Between a robot's base and its lower arm, this piece turns about the vertical axis J1 and carries the shoulder axis J2, which lies level, 155 mm ahead and 385 mm above the floor, and loads it with up to 1,500 N·m. From below it takes the J1 reducer (face at 244 mm height, 182 mm spigot, eight M8 on a 206 mm circle) and from above a motor 100 mm off the axis, while on J2 a reducer sits 50 mm to one side of the middle plane (140 mm spigot, twelve M6 on 166 mm) and a second such motor 42 mm to the other, both motors having 110 mm pilots and four M8 on 145 mm. The upper motor drives the reducer through a gear on J1, whose bearing (78 mm outside, 10 mm wide) sits in this piece. Cables 36 mm across rise through its centre in a fixed tube of 46 mm, and a 62 mm shaft seal round the tube holds the grease in. A stop pin on the base, 22 mm thick and 230 mm high at 146 mm radius, must end its swing with up to 17 kN, and 300 are made a year.

One casting holds both drives, so the distance and squareness of the two axes depend on machining and not on a joint. Ductile iron suits it: the stop's blow and the one-sided shoulder load would be risky in brittle grey iron. Sand casting with cores gives the hollow shape at this volume.

A skirt 252 mm across hangs round the J1 reducer to 204 mm height. Above it a platform of 286 mm carries the motor's pad. The shoulder is a round housing of 183 mm on one side, running into a square block for the motor on the other, with a bracket down to the platform.

The dog is cast on, 22 mm wide, and reaches down to 216 mm, so it overlaps the pin by 14. They meet at 180° − asin(22 / 146) = 171° each way.

Milling comes from four sides: below, above and both ends of J2. A few small tapped holes also need drilling from the front and the rear, and the forward buffer's from 33° above level. The main faces have 3 mm of stock. Two seats take polyurethane buffers for the arm.

On the rear flank of the square block, the cable bracket's M5 hole nearer the motor points at the motor's upper rear M8 hole. With 9 mm of thread it would be drilled 11.4 mm deep and cut up to 1.5 mm into the M8. Both M5 holes therefore have 6 mm of thread and 8.4 mm of drilling, which leaves 1.4 mm of iron between that hole and the M8. The 3 mm bracket takes M5 × 8 screws, which reach 5 mm into the thread; M5 × 10 would reach 7 mm, past its end.

The model, in FreeCAD:

```python
"""Turret."""

import math
import FreeCAD as App
import Part
from FreeCAD import Vector

J2_AHEAD, J2_HEIGHT = 155, 385
XY = App.Placement()
NEAR = App.Placement(Vector(), App.Rotation(Vector(1, 0, 0), 90))  # looks toward the lower arm's side; a sketch on it is (x, z)
J2 = App.Placement(Vector(J2_AHEAD, 0, J2_HEIGHT), NEAR.Rotation)
STOCK = 3  # machining allowance on castings
DRAFT = math.tan(math.radians(1.2))
LEAD_IN = 0.5  # chamfer at seats and shaft ends
EASE = 1  # bevel cast on the edges that a hand meets
PITCH = {3: 0.5, 4: 0.7, 5: 0.8, 6: 1, 8: 1.25, 10: 1.5, 12: 1.75}
POINT = math.tan(math.radians(20))  # cone of a 140 degree drill


def polar(r, angle):
    return r * math.cos(math.radians(angle)), r * math.sin(math.radians(angle))


def ring(d, count, start=0):
    """Points evenly spaced on a bolt circle."""
    return [polar(d / 2, start + 360 * k / count) for k in range(count)]


def plane(origin, x_dir=(1, 0, 0), z_dir=(0, 0, 1)):
    x, z = Vector(*x_dir), Vector(*z_dir)
    return App.Placement(Vector(*origin), App.Rotation(x, z.cross(x), z, "ZXY"))


def behind(face):
    """The same plane, looking the other way."""
    return face * App.Placement(Vector(), App.Rotation(Vector(1, 0, 0), 180))


def moved(face, x, y, z=0):
    return face * App.Placement(Vector(x, y, z), App.Rotation())


def offset(face, z):
    return moved(face, 0, 0, z)


def spun(face, angle):
    """The same plane, turned about its normal; a turned body has its seam on the plane's x."""
    return face * App.Placement(Vector(), App.Rotation(Vector(0, 0, 1), angle))


def rounded(corners):
    """The circles (x, y, r) that round an anticlockwise convex polygon's corners (x, y, r)."""
    circles = []
    for before, (x, y, r), after in zip(corners[-1:] + corners, corners, corners[1:] + corners):
        a = Vector(x - before[0], y - before[1], 0)
        b = Vector(after[0] - x, after[1] - y, 0)
        a.normalize()
        b.normalize()
        f = r / (1 + a.dot(b))
        circles.append((x - (a.y + b.y) * f, y + (a.x + b.x) * f, r))
    return circles


def oblong(x0, x1, y0, y1, r):
    return rounded([(x0, y0, r), (x1, y0, r), (x1, y1, r), (x0, y1, r)])


def outline(circles, inset=0, z=0):
    """A wire of the lines and arcs that wrap the circles."""
    ways = [math.atan2(b[1] - a[1], b[0] - a[0]) - math.asin((b[2] - a[2]) / math.dist(a[:2], b[:2]))
            for a, b in zip(circles, circles[1:] + circles)]
    arcs = []
    for (x, y, r), arrive, leave in zip(circles, ways[-1:] + ways, ways):
        sweep = (leave - arrive) % math.tau
        arcs.append([Vector(x + (r - inset) * math.sin(t), y - (r - inset) * math.cos(t), z)
                     for t in (arrive, arrive + sweep / 2, arrive + sweep)])
    edges = []
    for a, b in zip(arcs, arcs[1:] + arcs):
        edges += [Part.Arc(*a).toShape(), Part.LineSegment(a[2], b[0]).toShape()]
    return Part.Wire(edges)


def turn(profile, face=XY):
    """A body turned about the plane's normal, from points (diameter, height)."""
    points = [Vector(d / 2, 0, z) for d, z in profile]
    section = Part.Face(Part.makePolygon(points + points[:1]))
    return section.revolve(Vector(0, 0, 0), Vector(0, 0, 1), 360).transformed(face.toMatrix())


def solid(*profile):
    """A half section that is closed along its axis."""
    return [(0, profile[0][1]), *profile, (0, profile[-1][1])]


def slab(circles, inset, face, z0, z1):
    body = Part.Face(outline(circles, inset, z0)).extrude(Vector(0, 0, z1 - z0))
    return body.transformed(face.toMatrix())


def disc(d, face, z0, z1):
    return Part.makeCylinder(d / 2, z1 - z0, Vector(0, 0, z0)).transformed(face.toMatrix())


def taper(circles, face, levels):
    """A drafted body through levels (height, inset)."""
    body = Part.makeLoft([outline(circles, inset, z) for z, inset in levels], True, True)
    return body.transformed(face.toMatrix())


def eased(z, inset=0, way=1):
    """The two levels of a bevel at a body's upper (way 1) or lower end (-1)."""
    return [(z - way * EASE, inset), (z, inset + EASE)][::way]


def faced(z, inset=0, way=1):
    """The same at a milled face, and on through its stock: the cut runs out on the bevel."""
    return sorted([*eased(z, inset, way), (z + way * STOCK, inset + EASE + STOCK * DRAFT)])


def round_levels(d, levels):
    """Levels as points of a half section."""
    return [(d - 2 * inset, z) for z, inset in levels]


def flipped(points):
    """The same points on the plane that looks the other way."""
    return [(x, -y) for x, y in points]


def tapped(face, at, m, depth, through=False, spot=0, over=0):
    """Tapped holes from a face whose normal looks out of the metal; spot is a counterbore that rises by over from that face."""
    mouth = [(0, over), (spot, over), (spot, 0), (m, 0)] if spot else [(0, over), (m, over)]
    if through:
        end = [(0, -depth)]
    else:
        drill, drilled = m - PITCH[m], depth + 3 * PITCH[m]
        end = [(drill, -depth), (drill, -drilled), (0, -drilled - drill / 2 * POINT)]
    return [turn([*mouth, (m, -depth), *end], moved(face, x, y)) for x, y in at]


def seat(face, d, depth, lead=LEAD_IN):
    """A round machined recess below a face."""
    mouth = [(d + 2 * lead, 0), (d, -lead)] if lead else [(d, 0)]
    return turn(solid(*mouth, (d, -depth)), face)


MOTOR_PILOT, MOTOR_BOLTS = 110, ring(145, 4, 45)
THIN_SEAT = 78.02
MARK_HOLES = [(-7, 0), (7, 0)]
J1_MOTOR_BEARING = 85  # from straight ahead
GEAR_MODULE, CENTRE_TEETH, PINION_TEETH = 2, 78, 22
J1_MOTOR_AT = polar(GEAR_MODULE * (CENTRE_TEETH + PINION_TEETH) / 2, J1_MOTOR_BEARING)
SKIRT, SKIRT_LOW = 252, 204
PLATFORM, PLATFORM_LOW, PLATFORM_TOP = 286, 275, 305
TROUGH = (196, 258, 297)  # inside, outside, floor
COLLAR, COLLAR_TOP = 70, 320
J1_PAD_TOP = 311
J1_PAD = [(J1_MOTOR_AT[0] + x, J1_MOTOR_AT[1] + y, r) for x, y, r in oblong(-63, 63, -63, 63, 12)]
J1_MOTOR = plane((*J1_MOTOR_AT, J1_PAD_TOP), (0, -1, 0), (0, 0, -1))
REAR_TAB, TAB_TOP = oblong(-182, -120, -38, 38, 6), 292
LEDGE, LEDGE_LOW = rounded([(-112, -130, 3), (-10, -130, 3), (-10, -60, 3), (-95, -60, 3)]), 263
POST, POST_TOP = oblong(-102, -78, -42, 18, 4), 334
STOP_DOG, DOG_LOW = oblong(-152, -120, -11, 11, 4), 216  # meets the stop pin at 171 degrees
J2_BOSS = [(183, 50), (183, 36), (162, 24), (156, 12), (146, 5), (145, EASE), (145 - 2 * EASE, 0)]
J2_BLOCK, J2_PAD = oblong(-65, 65, -65, 65, 14), -42
J2_BRACKET = rounded([(-75, -110, 3), (46, -102, 8), (57, -78, 8), (55, -40, 3), (-75, -40, 3)])
J2_POCKET = rounded([(-24, -98, 5), (38, -92, 5), (42, -77, 5), (-24, -78, 5)])  # lightens the bracket
J2_MOTOR = offset(J2, J2_PAD)
J2_MARK = plane((J2_AHEAD + 10, -40, J2_HEIGHT + 94))
SKIRT_MARK = plane((125, -24, SKIRT_LOW + 7), (0, 1, 0), (1, 0, 0))  # read against the front plate of the base
J2_BUFFER, BUFFER_STUD = (40, 20), (8, 8)  # diameter and height; thread and length
CHIN_AT, CHIN_TILT = (121.5, -92, 261), 33  # the forward buffer's seat, under the platform's rim
J2_BUFFER_SEATS = [plane((18, -95, 306)),
                   plane(CHIN_AT, (0, 1, 0), (math.cos(math.radians(CHIN_TILT)), 0, math.sin(math.radians(CHIN_TILT))))]  # the arm lands at 88 degrees back, 153 forward
J2_BUFFER_THREADS = [hole for face in J2_BUFFER_SEATS for hole in tapped(face, [(0, 0)], BUFFER_STUD[0], BUFFER_STUD[1] + 0.5, over=1)]
CHIN = rounded([(70, 240, 2), *((CHIN_AT[0] + (CHIN_AT[2] - z) * math.tan(math.radians(CHIN_TILT)), z, 2) for z in (240, 283)), (70, 283, 2)])
CASE_FACE = behind(plane((0, 0, 244)))
TURRET_SEATS = [seat(offset(CASE_FACE, STOCK), 226, STOCK, 0), seat(CASE_FACE, 182, 10, 1), seat(behind(plane((0, 0, 290))), THIN_SEAT, 10, 1),
                seat(behind(plane((0, 0, 300))), 73, 1, 0), seat(behind(plane((0, 0, 301))), 62, 7, 0.8)]  # the fourth frees the bearing's inner ring
GLAND_THREADS = tapped(plane((0, 0, COLLAR_TOP)), ring(60, 4, 45), 3, 7)
TURRET_CASE_THREADS = tapped(CASE_FACE, flipped(ring(206, 8, J1_MOTOR_BEARING + 22.5)), 8, 15)  # two straddle the pinion's pocket
J1_MOTOR_SEAT = seat(behind(J1_MOTOR), MOTOR_PILOT, 4)
J1_MOTOR_THREADS = tapped(behind(J1_MOTOR), MOTOR_BOLTS, 8, 15)
J1_PORTS = tapped(plane((0, 0, PLATFORM_TOP)), [polar(70, a) for a in (-20, 165, 235, 295)], 10, 16, through=True)  # grease and vent
J2_PORTS = tapped(plane((J2_AHEAD, 20, J2_HEIGHT + 65)), [(0, 0)], 10, 19, through=True)
EARTH_FACE, EARTH_BOSS = plane((58, -6, PLATFORM_TOP + 1)), 20
TURRET_EARTH = tapped(EARTH_FACE, [(0, 0)], 6, 8, spot=14, over=3)  # each earth point's spot face and thread are masked from paint
POST_MIDDLE = plane((-90, -12, POST_TOP))
POST_THREADS = tapped(POST_MIDDLE, [(0, -21), (0, 21)], 6, 12)
TURRET_BRACKET = plane((J2_AHEAD - 65, 17.5, 433), (0, 1, 0), (-1, 0, 0))
CASE_SEAT = 50
J2_SEAT = seat(offset(J2, CASE_SEAT), 140, 10, 1)
J2_CASE_THREADS = tapped(offset(J2, CASE_SEAT), ring(166, 12, 15), 6, 13.5)
J2_MOTOR_SEAT = seat(behind(J2_MOTOR), MOTOR_PILOT, 7)
J2_MOTOR_THREADS = tapped(behind(J2_MOTOR), MOTOR_BOLTS, 8, 15)
TURRET_BRACKET_THREADS = tapped(TURRET_BRACKET, [(-12, 0), (12, 0)], 5, 6)  # short of an M8 hole of the J2 motor


def mark_threads(face):
    return tapped(face, MARK_HOLES, 3, 6)


def turret_skin():
    underside = eased(PLATFORM_LOW - EASE, way=-1)
    turret = turn(solid(*round_levels(PLATFORM, underside), (PLATFORM - 1.5, PLATFORM_TOP - 2),
                        (PLATFORM - 6, PLATFORM_TOP), (TROUGH[1] + 6, PLATFORM_TOP), (TROUGH[1], TROUGH[2]), (TROUGH[0], TROUGH[2]), (TROUGH[0] - 6, PLATFORM_TOP),
                        (COLLAR + 6, PLATFORM_TOP), (COLLAR, PLATFORM_TOP + 3), *round_levels(COLLAR - 0.6, faced(COLLAR_TOP))), spun(XY, J1_MOTOR_BEARING))
    bodies = [
        turn(solid((SKIRT - 5, SKIRT_LOW), (SKIRT - 2, SKIRT_LOW + 2), (SKIRT + 1, PLATFORM_LOW - 4), (SKIRT + 7, PLATFORM_LOW - EASE)), spun(XY, -15)),
        taper(J1_PAD, XY, [*underside, *faced(J1_PAD_TOP, 1)]),
        turn(solid((60, 250), (74, 258), (76, PLATFORM_LOW + 1)), plane((*J1_MOTOR_AT, 0))),  # round the pinion
        turn(solid((EARTH_BOSS + 1, -2), (EARTH_BOSS, 2)), EARTH_FACE),
        taper(REAR_TAB, XY, [*underside, (TAB_TOP - 2, 0.4), (TAB_TOP, 2)]),
        taper(POST, XY, [(TROUGH[2] - 1, -1), *faced(POST_TOP)]),
        taper(LEDGE, XY, [*eased(LEDGE_LOW, 0.3, -1), (PLATFORM_LOW, 0), (PLATFORM_LOW + 1.5, 1.5)]),
        taper(STOP_DOG, XY, [*eased(DOG_LOW, way=-1), (PLATFORM_LOW, -1.2), (PLATFORM_LOW + 2, -1)]),
    ]
    # lugs under the platform, and the pad for the maker's plate
    for angle, reach, drop in ((-73, 141, 24), (216, 146, 42)):
        bodies.append(taper(oblong(112, reach, -15, 15, 4), spun(XY, angle), [*eased(PLATFORM_LOW - drop, 2, -1), (PLATFORM_LOW, 0), (PLATFORM_LOW + 2, 0.5)]))
    bodies.append(taper(oblong(112, 129, -30, 30, 3), spun(XY, -30), [*eased(SKIRT_LOW + 14, 0.8, -1), (PLATFORM_LOW, -0.6)]))
    bodies.append(taper(oblong(116, SKIRT_MARK.Base.x, SKIRT_MARK.Base.y - 12, SKIRT_MARK.Base.y + 12, 1), XY,
                        [(SKIRT_LOW + 1, 0), (SKIRT_LOW + 13, 0), (PLATFORM_LOW, -1.2)]))
    # seats of the J2 buffers
    back, forward = J2_BUFFER_SEATS
    bodies.append(turn(solid((J2_BUFFER[0] + 5, TROUGH[2] - 1 - back.Base.z), *round_levels(J2_BUFFER[0] + 4, eased(0))), spun(back, 100)))
    bodies.append(taper(CHIN, offset(NEAR, -forward.Base.y), [*eased(-22, way=-1), *eased(22)]))
    for body in bodies:
        turret = turret.fuse(body)
    turret = turret.cut(disc(J2_BUFFER[0] + 3, forward, 0, J2_BUFFER[1]))
    # shoulder housing
    for body in (
        turn(solid(*round_levels(J2_BOSS[0][0], faced(CASE_SEAT))[::-1], *J2_BOSS[1:]), spun(J2, -90)),
        taper(J2_BLOCK, J2, [*faced(J2_PAD, way=-1), *eased(10)]),
        taper(J2_BRACKET, J2, [(-28, 2), (-26, 0), (46, 0), (48, 2)]),
        taper(oblong(-14, 14, -8, 8, 2), J2_MARK, [(-16, 0), *eased(0)]),
    ):
        turret = turret.fuse(body)
    turret = turret.cut(disc(J2_BOSS[0][0] + 5, J2, CASE_SEAT + STOCK, 130))
    return turret.removeSplitter()


def turret_room():
    return [
        turn(solid((226, SKIRT_LOW - 25), (228, SKIRT_LOW), (228, 244 - STOCK), (176, 244 - STOCK), (176, 252), (187, 254), (187, 266), (193, 270), (222, 270), (228, 273), (228, 285), (222, 288), (166, 290), (72, 290), (72, 297), (52, 297), (52, COLLAR_TOP + 5), (50, COLLAR_TOP + 25)),
             spun(XY, J1_MOTOR_BEARING)),
        turn(solid((58, -25), (60, -5), (58, 47), (30, 54)), J1_MOTOR),
        slab(J2_POCKET, 0, J2, -32, 28),
        turn(solid((134, CASE_SEAT + 12), (134, 42), (145, 40), (145, 13), (128, 6), (116, 2), (116, J2_PAD + 10), (112, J2_PAD + 6), (104, J2_PAD + 6), (104, J2_PAD - 12)), J2),
    ]


def make_turret():
    turret = turret_skin()
    for tool in (
        *turret_room(),
        slab(J1_PAD, -1, XY, J1_PAD_TOP, J1_PAD_TOP + STOCK),
        slab(POST, -2, XY, POST_TOP, POST_TOP + STOCK),
        disc(COLLAR + 2, XY, COLLAR_TOP, COLLAR_TOP + STOCK),
        disc(J2_BOSS[0][0] + 2, J2, CASE_SEAT, CASE_SEAT + STOCK),
        slab(J2_BLOCK, -1, J2, J2_PAD - STOCK, J2_PAD),
        *TURRET_SEATS, J1_MOTOR_SEAT, J2_SEAT, J2_MOTOR_SEAT,
    ):
        turret = turret.cut(tool)
    turret = turret.cut([*TURRET_CASE_THREADS, *J1_MOTOR_THREADS, *J2_CASE_THREADS, *J2_MOTOR_THREADS, *J1_PORTS, *J2_PORTS, *POST_THREADS, *TURRET_BRACKET_THREADS, *TURRET_EARTH, *GLAND_THREADS, *J2_BUFFER_THREADS,
                         *mark_threads(J2_MARK), *mark_threads(SKIRT_MARK)])
    return turret.removeSplitter()


result = make_turret()
Part.show(result)
```
